- Closes the outer end of a bearing seat in the iron shoulder of a large robot, and limits how far the bearing's outer ring can drift.
- Datum: the casting's outer face; depths run inward.
- Seat for the cap: 120 mm bore, 8 mm deep. Behind it the bearing bore is 90 mm.
- Bearing: 50 × 90 × 28 mm, its outer face at 14 mm. The outer ring must be free to move 1 mm outward, no more.
- A pin head, 60 mm across, turns in the middle and reaches out to 10 mm depth. It has an M16 hole, 30 mm deep, in its centre.
- No steady axial load: another bearing locates the joint.
- Nothing may stand out of the casting. Dust and splashes outside, grease inside.
- It must come out again for bearing service, with access from outside only.
- 200 a year.

With no steady load to carry, this is a light turned cover: aluminium bar, painted.

The disc is 6 mm thick and sits on the seat's floor, so its face lies 2 mm below the casting. It is turned to 120.08 mm, which gives 0.08 mm of interference in the 120 mm bore. That holds and closes it without screws.

A ring on the inner side, 89 mm outside and 78 mm inside, enters the 90 mm bearing bore. It ends at 13 mm depth, 1 mm short of the bearing, which is exactly the float allowed. It can touch only the outer ring, and its bore clears the 60 mm pin head by 9 mm all round. The disc itself clears the head by 2 mm.

An M8 thread goes through the centre. A long jacking screw in it pushes on the floor of the pin's hole and draws the cap; in use a set screw plugs it.

The part in build123d (millimetres):

```python
"""Shoulder cap."""

import math
from typing import NamedTuple
from build123d import *

J2_X, J2_Z = 412, 834
SHRUNK = 0.0007
CHEEK_OUT = -505
TRUNNION_X, TRUNNION_Z, BALANCER_Y = -377, 695, -235
J2_CAP_D, TRUNNION_CAP_D, CAP_SUNK, CAP_T = 120, 98, 2, 6
BEARINGS = {"6009": (45, 75, 16), "6013": (65, 100, 18), "6204": (20, 47, 14), "6205": (25, 52, 15), "6904": (20, 37, 9), "6909": (45, 68, 12), "16013": (65, 100, 11), "BS2-2210": (50, 90, 28), "BS2-2212": (60, 110, 34)}
THREADS = {3: (0.5, 3.4, 6.5), 4: (0.7, 4.5, 8), 5: (0.8, 5.5, 10), 6: (1, 6.6, 11), 8: (1.25, 9, 15), 10: (1.5, 11, 18), 12: (1.75, 13.5, 20), 16: (2, 17.5, 26), 20: (2.5, 22, 33)}


def frame(origin, z, x):
    return Location(Plane(origin, x_dir=x, z_dir=z))


def far(x, y, z):
    return frame((x, y, z), (0, 1, 0), (1, 0, 0))


def near(x, y, z):
    return frame((x, y, z), (0, -1, 0), (1, 0, 0))


def lift(z):
    return Pos(0, 0, z)


def closed(runs):
    """The face inside arcs (three points) and corners (one point), joined by straight lines."""
    edges = []
    for run, after in zip(runs, [*runs[1:], runs[0]]):
        if len(run) == 3:
            edges.append(Edge.make_three_point_arc(*run))
        if (after[0] - run[-1]).length > 1e-6:
            edges.append(Edge.make_line(run[-1], after[0]))
    face = Face(Wire(edges))
    return face if face.normal_at().Z > 0 else closed([run[::-1] for run in runs[::-1]])


def outline(corners):
    """A polygon; a corner's third number is its radius."""
    points, runs = [Vector(*c[:2]) for c in corners], []
    for k, corner in enumerate(corners):
        here, r = points[k], corner[2] if len(corner) > 2 else 0
        a, b = (points[k - 1] - here).normalized(), (points[(k + 1) % len(points)] - here).normalized()
        half = math.radians(a.get_angle(b)) / 2
        runs.append([here + a * (r / math.tan(half)), here + (a + b).normalized() * (r / math.sin(half) - r), here + b * (r / math.tan(half))] if r else [here])
    return closed(runs)


def pressed(d):
    return round(d * (1 + SHRUNK), 2)


def profile(outside, inside=(), edge=0.5):
    """Half the section of a turned piece, from lengths (diameter, from, to) outside and inside, its edges chamfered."""
    start, end = outside[0][1], outside[-1][2]
    bore = [(d / 2, z) for d, z0, z1 in inside for z in (z0, z1)]
    bore = [*([(0, start), (0, bore[0][1])] if bore[0][1] > start else []), *bore, *([(0, bore[-1][1]), (0, end)] if bore[-1][1] < end else [])] if bore else [(0, start), (0, end)]
    sharp, points = [Vector(*p) for p in [(d / 2, z) for d, z0, z1 in outside for z in (z0, z1)] + bore[::-1]], []
    for k, here in enumerate(sharp):
        a, b = sharp[k - 1] - here, sharp[(k + 1) % len(sharp)] - here
        size = min(edge, a.length / 2.5, b.length / 2.5)
        points += [here + a.normalized() * size, here + b.normalized() * size] if here.X and a.cross(b).Z < 0 and size >= 0.3 else [here]
    return [(round(p.X, 3), round(p.Y, 3)) for p in points]


def turn(points, at=Location(), mode=Mode.ADD):
    revolve(outline(points).moved(at * near(0, 0, 0)), Axis(at), mode=mode)


class Drilled(NamedTuple):
    """A hole that goes down from a frame: plain, tapped, countersunk, flat-bottomed or reamed."""

    at: Location
    d: float
    depth: float
    tap: int = 0
    thread: float = 0
    sink: float = 0
    kind: str = "drill"


def tapped(at, m, thread, depth=None):
    pitch = THREADS[m][0]
    return Drilled(at, round(m - pitch + 0.001, 1), depth or thread + 3 * pitch, m, thread)


def drill(holes):
    tools = []
    for hole in holes:
        wall = [(hole.tap / 2, 0), (hole.tap / 2, -hole.thread)] if hole.tap else [(hole.sink / 2, 0), (hole.d / 2, (hole.d - hole.sink) / 2)] if hole.sink else [(hole.d / 2, 0)]
        if hole.thread < hole.depth:
            wall += [*([(hole.d / 2, -hole.thread)] if hole.tap else []), (hole.d / 2, -hole.depth)]
        tools.append(Solid.revolve(outline([(0, 0.5), (wall[0][0], 0.5), *wall, (0, -hole.depth)]).moved(near(0, 0, 0)), 360, Axis.Z).moved(hole.at))
    add(tools, mode=Mode.SUBTRACT)


PIVOTS = [(near(J2_X, CHEEK_OUT, J2_Z), J2_CAP_D, 1), (near(TRUNNION_X, CHEEK_OUT, TRUNNION_Z), TRUNNION_CAP_D, 0), (far(TRUNNION_X, 2 * BALANCER_Y - CHEEK_OUT, TRUNNION_Z), TRUNNION_CAP_D, 0)]
PIVOT_SHOULDER = 42
PIVOT_BEARING = BEARINGS["BS2-2210"]


class Turned(NamedTuple):
    """A turned piece: its lengths (diameter, from, to) outside and inside, and the chamfer on its edges."""

    outside: tuple
    inside: tuple = ()
    edge: float = 0.5

    def section(self):
        return profile(*self)


PIN_HEAD = PIVOT_BEARING[2] - PIVOT_SHOULDER
CAP_HOLES = [tapped(lift(-CAP_SUNK), 8, CAP_T, CAP_T)]  # plugged; a jacking screw draws the cap


def cap(d, drift):
    return Turned(((89, PIN_HEAD + drift, -CAP_SUNK - CAP_T), (pressed(d), -CAP_SUNK - CAP_T, -CAP_SUNK)), ((78, PIN_HEAD + drift, -CAP_SUNK - CAP_T),))


spec = cap(*PIVOTS[0][1:])
holes = CAP_HOLES

with BuildPart() as piece:
    turn(spec.section())
    if holes:
        drill(holes)

result = piece.part
```
